Between the head of a vacuum floor nozzle and its wand, a visible silver part carries push, pull and tilt round a flexible hose up to 44 mm across. Its datum is the tilt axis, where 5 mm pins enter from both sides between cheeks 68.4 mm apart; the hose's axis runs 8.5 mm above. Along that axis, rearward, the hose's 37.1 mm cuff ends at 50 to 63 mm, and a turning spigot, 33.0 mm across at 50 mm and 33.7 mm at 82 mm, has a retaining ring ahead of 50 mm and a shoulder behind 82 mm. The neck tilts 62°; stops 28 to 34 mm to each side meet it 2.7 mm below the pins, 10 to 14 mm ahead, when raised, and 8.3 mm below, 13 to 19 mm behind, when lowered. It bears 3 N m against them and a 100 N pull; 300,000 a year.

A tapering shell, cut open in front into two arms, surrounds the hose and leads the forces past it. ABS suits it: stiff, tough and easy to paint. It is injection moulded along the collar's axis, with two pins for the pivot holes, and painted silver outside.

The arms are about 3.5 mm thick at the pivots and the wall thins to 2.5 mm at the collar. The arms' lower rims are shaped to land flat on the stops at both ends of the tilt. Above, the rim is cut back in an arch, which leaves the hose room to bend.

Inside the collar a sleeve does two jobs. Its outside, 38 mm across with a lead-in and a 0.25 mm bead, stretches and holds the cuff. Its bore starts at 33.4 mm and follows the spigot's taper, so 0.4 mm of play stays even over 32 mm; that long gap steadies the spigot and throttles the leak.

The part in FreeCAD (millimetres):

```python
"""Yoke. The origin is on the hose's axis, RISE above the tilt axis; z runs rearward along the hose and y points up."""

import math
import FreeCAD as App
import Part
from FreeCAD import Vector

TAPER = 0.011  # of bores and spigots, a side
PIN_PLAY = 0.2  # of the pins in their holes
RISE = 8.5
YOKE_ROWS = [(-20, 34, 29.6, 3, 3.4), (10, 33.2, 28.6, 2.9, 3.6), (42, 31.7, 27.3, 2.6, 3.2), (64, 29.2, 25.9, 2.4, 2.8), (82, 25.5, 23.8, 2.2, 2.5)]  # z, half width, half height, fullness, wall
ARCH, BEVEL = [(-3, -15), (4.5, -2), (8.5, 13), (14, 25), (20, 34), (25.3, 38.8)], (29, 55)  # y, z of the rim above the hose
HEEL = [(-11, -14.5), (-11.3, -8.5), (-16.5, -4), (-17, 22), (-31, 42)]  # the rim below the hose, which meets the stops
COLLAR_END, SLEEVE_START, SLEEVE_D = YOKE_ROWS[-1][0], 50, 38
LEAD_IN, BEAD = [(0, -0.7), (2.5, 0)], [(4, 0.25), (5, 0.25), (5.5, 0)]  # along the seat, height
PIN_D = 5
SPIGOT_D = 33
SWIVEL_PLAY = 0.4


def post(d, z, slope=TAPER):
    """A round post or bore, d across at the first z, that narrows toward the second."""
    height = abs(z[1] - z[0])
    return Part.makeCone(d / 2, d / 2 - slope * height, height, Vector(0, 0, z[0]), Vector(0, 0, z[1] - z[0]))


def cuff_seat(d, start, end, bead):
    """A seat for the hose, from its free end over lead-in and bead to its root."""
    line = [Vector(d / 2 + TAPER * along + high, 0, start + math.copysign(along, end - start)) for along, high in (*LEAD_IN, *bead, (abs(end - start), 0))]
    profile = Part.makePolygon([Vector(0, 0, start), *line, Vector(0, 0, end), Vector(0, 0, start)])
    return Part.Face(profile).revolve(Vector(0, 0, 0), Vector(0, 0, 1), 360)


def yoke_body(share):
    """The yoke's shell before it is cut open, inset by that share of its wall."""
    sections, turns = [], [math.radians(t - 90) for t in range(0, 360, 15)]
    for z, a, b, n, wall in YOKE_ROWS:
        reach = [(abs(math.cos(t) / (a - share * wall)) ** n + abs(math.sin(t) / (b - share * wall)) ** n) ** (-1 / n) for t in turns]
        points = [Vector(r * math.cos(t), r * math.sin(t), z) for r, t in zip(reach, turns)]
        curve = Part.BSplineCurve()
        curve.interpolate(Points=points, PeriodicFlag=True)
        sections.append(Part.Wire([curve.toShape()]))
    return Part.makeLoft(sections, True, False, False, 8)


def yoke_side():
    """All that lies behind the yoke's rim, seen from the side."""
    radius = 4  # between arch and bevel
    across = Vector(1, 0, 0)
    curve = Part.BSplineCurve()
    curve.interpolate(Points=[Vector(-70, y, z) for y, z in ARCH])
    arch = curve.toShape()
    corner, bevel = Vector(-70, *ARCH[-1]), Vector(-70, *BEVEL)
    bevel_normal = across.cross((bevel - corner).normalize())

    # the round's centre lies one radius behind both the arch and the bevel
    start = arch.FirstParameter
    low, high = start, arch.LastParameter
    for _ in range(60):
        end = (low + high) / 2
        arch_normal = across.cross(arch.tangentAt(end))
        center = arch.valueAt(end) + arch_normal * radius
        if (center - corner).dot(bevel_normal) > radius:
            low = end
        else:
            high = end

    round_start = arch.valueAt(end)
    round_middle = center - (arch_normal + bevel_normal).normalize() * radius
    round_end = center - bevel_normal * radius
    rest = [BEVEL, (60, BEVEL[1] + 5), (60, 120), (-60, 120), (-60, HEEL[-1][1] + 5), *HEEL[::-1], ARCH[0]]
    outline = Part.Wire(
        [
            curve.toShape(start, end),
            Part.Arc(round_start, round_middle, round_end).toShape(),
            *Part.makePolygon([round_end, *(Vector(-70, y, z) for y, z in rest)]).Edges,
        ]
    )
    return Part.Face(outline).extrude(Vector(140, 0, 0))


def collar_bore():
    return post(SPIGOT_D + SWIVEL_PLAY, (SLEEVE_START, COLLAR_END + 1), slope=-TAPER)


def yoke_hole():
    return Part.makeCylinder((PIN_D + PIN_PLAY) / 2, 60, Vector(26, -RISE, 0), Vector(1, 0, 0))


yoke = yoke_body(0).common(yoke_side())
skin = max(yoke.Faces, key=lambda face: face.Area)
rim = [edge for edge in skin.Edges if edge.BoundBox.ZMin > COLLAR_END - 1 or edge.BoundBox.YMin > HEEL[0][0] / 2]
yoke = yoke.makeFillet(1.5, rim)

below_collar = Part.makeBox(200, 200, 200, Vector(-100, -100, COLLAR_END - 2.5 - 200))
yoke = yoke.cut(yoke_body(1).common(below_collar))

# sleeve: the hose's cuff outside, the elbow's spigot inside
yoke = yoke.fuse(cuff_seat(SLEEVE_D, SLEEVE_START, COLLAR_END - 1, BEAD))
yoke = yoke.cut(collar_bore()).cut(yoke_hole()).cut(yoke_hole().mirror(Vector(0, 0, 0), Vector(1, 0, 0)))

result = yoke
Part.show(result)
```
